Behind a microscope's arm joint, this piece carries the lamp unit, its fan and the housing's two side covers. x runs rearward from the joint's axis, z up from the supporting block's top.
- The block ends at x = 50. M6 threads at x = 38, y = ±14, and at x = −26, y = 0. A harness rises at the axis.
- Lamp wall: M4 at x = 104, y = ±40. Lamp hood: M4 at x = 253, y = ±40.
- Fan 60 mm square below, at x = 205, holes 50 mm apart; its lead at x = 160, y = 20.
- Covers' inner faces at y = ±72, screws at x = 78 and 228, z = 22 and 94; they round over at the rear top.
- Far side (positive y): lamp opening x 115 to 199, z 51 to 121; door screws at x = 104 and 210, z = 86. Near side (negative y): cable clamp at x = 196, z = 50.
- Load: 9 kg at x = 160, and a 100 N push down at x = 278. Warm air. 200 a year.

The weak place is where the flat sheet leaves the block. There the moment is 100 × 0.228 + 90 × 0.11 = 33 N m. The sheet is 120 mm wide at that line, so 3 mm steel sees about 180 MPa, below S235's 235. At 2 mm it would see about 410 and yield. The margin is modest, so the neck widens from 60 mm before it leaves the block.

Behind the neck both sides are bent up 126 mm. They stiffen the floor and meet the covers at ±72 mm. One laser-cut blank gives every opening, and two bends finish it; zinc protects it.

Clinch nuts take the cover, door, clamp, hood and fan screws, since 3 mm holds little thread. The far side is notched from z = 51 up to its edge, so a lamp can slide out. A 36 mm hole stays well clear of the harness, slots pass the fan's air, and the rear top corners are cut by 12 mm to clear the covers.

CAD program (CadQuery, mm):

```python
"""Lamp tray. Here z starts at the supporting block's underside: the block's top, the brief's z = 0, is z = 26."""

import cadquery as cq

CLEAR = {2: 2.4, 2.5: 2.9, 3: 3.4, 4: 4.5, 5: 5.5, 6: 6.6, 8: 9, 10: 11}
CLINCH = {3: (4.2, 6.3, 1.5), 4: (5.4, 7.9, 2)}  # self-clinching nuts: hole, body and its height
WALL = 3


def grid(us, vs):
    return [(u, v) for u in us for v in vs]


def both(size):
    return (-size, size)


SHAFT_BORE = 22
FAN_HOLES = grid(both(25), both(25))
FAN_SLOTS = [(-18, 30), (-9, 46), (0, 50), (9, 46), (18, 30)]  # place and length
PLINTH = 26
HOUSING_HALF = 75
HOUSING_SCREWS = grid((78, 228), (48, 120))
TRAY_X, TRAY_SIDES, TRAY_HIGH, TRAY_BOLTS, LAMP_FAN_X = (-36, 260), (64, 244), 126, grid([38], both(14)) + [(-26, 0)], 205
TRAY_THICK, TRAY_R = 3, 3  # the tray's flat neck carries the whole lamp housing, and a hand on its rear
TRAY_CORNER = 12  # cut off each side, where the covers round over
FAN_LEAD = (160, 20)
LAMP_CLIP_AT = (196, 76)
BULKHEAD_X, BULKHEAD, BULKHEAD_SCREWS = 100, (8, 124, 128), both(40)
HOOD_SCREWS = grid([253], both(40))
DOOR_AT = (157, 112)
DOOR_WAY = (84, 70)
DOOR_SCREWS = grid((104, 210), [112])

BULKHEAD_Z = PLINTH + TRAY_THICK
BULKHEAD_SPOTS = grid([BULKHEAD_X + BULKHEAD[0] / 2], BULKHEAD_SCREWS)

side = HOUSING_HALF - WALL
flat = side - TRAY_THICK - TRAY_R
length = TRAY_SIDES[1] - TRAY_SIDES[0]

# flat sheet, with its neck and rear tab
half_outline = [
    (TRAY_X[0], -30),
    (30, -30),
    (TRAY_SIDES[0] - 10, -flat),
    (TRAY_SIDES[1], -flat),
    (TRAY_SIDES[1], -52),
    (TRAY_X[1], -52),
]
sheet = (
    cq.Workplane("XY", origin=(0, 0, PLINTH))
    .polyline(half_outline + [(x, -y) for x, y in reversed(half_outline)])
    .close()
    .extrude(TRAY_THICK)
)
for corner_x, radius in ((TRAY_X[0], 6), (30, 10), (TRAY_SIDES[0] - 10, 6), (TRAY_X[1], 4)):
    sheet = sheet.edges("|Z").filter(lambda e: abs(e.Center().x - corner_x) < 0.01).fillet(radius)

# bent-up sides
inside = (
    cq.Workplane("XY", origin=(TRAY_SIDES[0], 0, BULKHEAD_Z))
    .box(length, 2 * (side - TRAY_THICK), TRAY_HIGH, centered=(False, True, False))
    .edges("|X and <Z")
    .fillet(TRAY_R)
)
channel = (
    cq.Workplane("XY", origin=(TRAY_SIDES[0], 0, PLINTH))
    .box(length, 2 * side, TRAY_HIGH, centered=(False, True, False))
    .edges("|X and <Z")
    .fillet(TRAY_THICK + TRAY_R)
    .edges("|Y and >Z and >X")
    .chamfer(TRAY_CORNER)
    .cut(inside)
)
tray = sheet.union(channel)

# holes in the sides
housing_holes = cq.Workplane("XZ").pushPoints(HOUSING_SCREWS).circle(CLINCH[4][0] / 2).extrude(side, both=True)
clip_hole = cq.Workplane("XZ").pushPoints([LAMP_CLIP_AT]).circle(CLINCH[4][0] / 2).extrude(side)
door_holes = cq.Workplane("XZ").pushPoints(DOOR_SCREWS).circle(CLINCH[4][0] / 2).extrude(-side)
door_way = (
    cq.Workplane("XZ")
    .center(DOOR_AT[0], DOOR_AT[1] + 20)
    .rect(DOOR_WAY[0], DOOR_WAY[1] + 40)
    .extrude(-side)
    .edges("|Y")
    .fillet(10)
)
tray = tray.cut(housing_holes).cut(clip_hole).cut(door_holes).cut(door_way)

# holes in the flat sheet
sheet_holes = (
    cq.Workplane("XY", origin=(0, 0, PLINTH))
    .circle((SHAFT_BORE + 14) / 2)  # well clear of the harness
    .extrude(TRAY_THICK)
    .pushPoints(HOOD_SCREWS)
    .circle(CLINCH[4][0] / 2)
    .extrude(TRAY_THICK)
    .pushPoints(TRAY_BOLTS)
    .circle(CLEAR[6] / 2)
    .extrude(TRAY_THICK)
    .pushPoints(BULKHEAD_SPOTS)
    .circle(CLEAR[4] / 2)
    .extrude(TRAY_THICK)
    .pushPoints([FAN_LEAD])
    .circle(10 / 2)
    .extrude(TRAY_THICK)
)
tray = tray.cut(sheet_holes)

# fan opening
fan_holes = (
    cq.Workplane("XY", origin=(LAMP_FAN_X, 0, PLINTH))
    .pushPoints(FAN_HOLES)
    .circle(CLINCH[4][0] / 2)
    .extrude(TRAY_THICK)
)
tray = tray.cut(fan_holes)
for x, long in FAN_SLOTS:
    slot = (
        cq.Workplane("XY", origin=(LAMP_FAN_X + x, 0, PLINTH))
        .rect(6, long)
        .extrude(TRAY_THICK)
        .edges("|Z")
        .fillet(2.9)
    )
    tray = tray.cut(slot)

result = tray
```
